Each end of a driverless vehicle has two emergency stop buttons, with a signal lamp under each. This plate marks the pair and holds the lamp over its opening in the wall.

Requirements, from the middle of the four fixing threads:
- Fixing: M5 threads in a 10 mm steel wall, 78 mm apart across and 160 up.
- Button: 30 mm above the middle. It is mounted on the wall itself, inside a yellow guard collar of 52 mm diameter that passes out through the plate.
- Lamp: 43 mm below the middle. It has an M22 neck to IEC 60947-5-1, a lens of 55 mm and a mass of 40 g. Its nut sits behind the plate, in a 40 mm hole in the wall.
- A blow on the button must not load the plate.
- Indoor, dusty hall.
- 120 a year.

Only a 40 g lamp hangs on this plate, so 2 mm DC01 sheet is enough. It is cut flat by laser and painted red, so the stop button's place shows from afar. The yellow ground that a red stop button needs is its collar, which lies behind and around it.

The outline is 95 x 180 mm with R3 corners. That puts 8.5 mm of sheet outside the screws at the sides and 10 at top and bottom.

The button's hole is 60 mm. Its collar is 52, so a gap of 4 mm runs all round, and a hard push goes into the wall without touching the plate. The lamp's hole is 22.3 mm, the standard size for an M22 neck, and the lens covers it. Between the two holes, about 32 mm of sheet remain, enough for the nut to clamp on.

Four 5.5 mm holes take the M5 screws. There are no bends: the wall behind keeps the plate flat.

The part in CadQuery (millimetres):

```python
"""Stop plate."""

import cadquery as cq

THIN = 2
STOP_PLATE = (95, 180)
STOP_PLATE_Z = 255
STOP_PITCH = (78, 160)
STOP_Z = 285
STOP_HOLE = 60
LAMP_Z = 212
CLEAR = {3: 3.4, 4: 4.5, 5: 5.5, 6: 6.6, 8: 9, 10: 11, 12: 13.5, 16: 17.5}

result = (
    cq.Workplane("XY")
    .rect(*STOP_PLATE)
    .extrude(THIN)
    .edges("|Z")
    .fillet(3)
    .cut(cq.Workplane("XY").rarray(*STOP_PITCH, 2, 2).circle(CLEAR[5] / 2).extrude(THIN))
    .cut(cq.Workplane("XY").center(0, STOP_Z - STOP_PLATE_Z).circle(STOP_HOLE / 2).extrude(THIN))
    # IEC 60947-5-1, D22
    .cut(cq.Workplane("XY").center(0, LAMP_Z - STOP_PLATE_Z).circle(22.3 / 2).extrude(THIN))
)
```
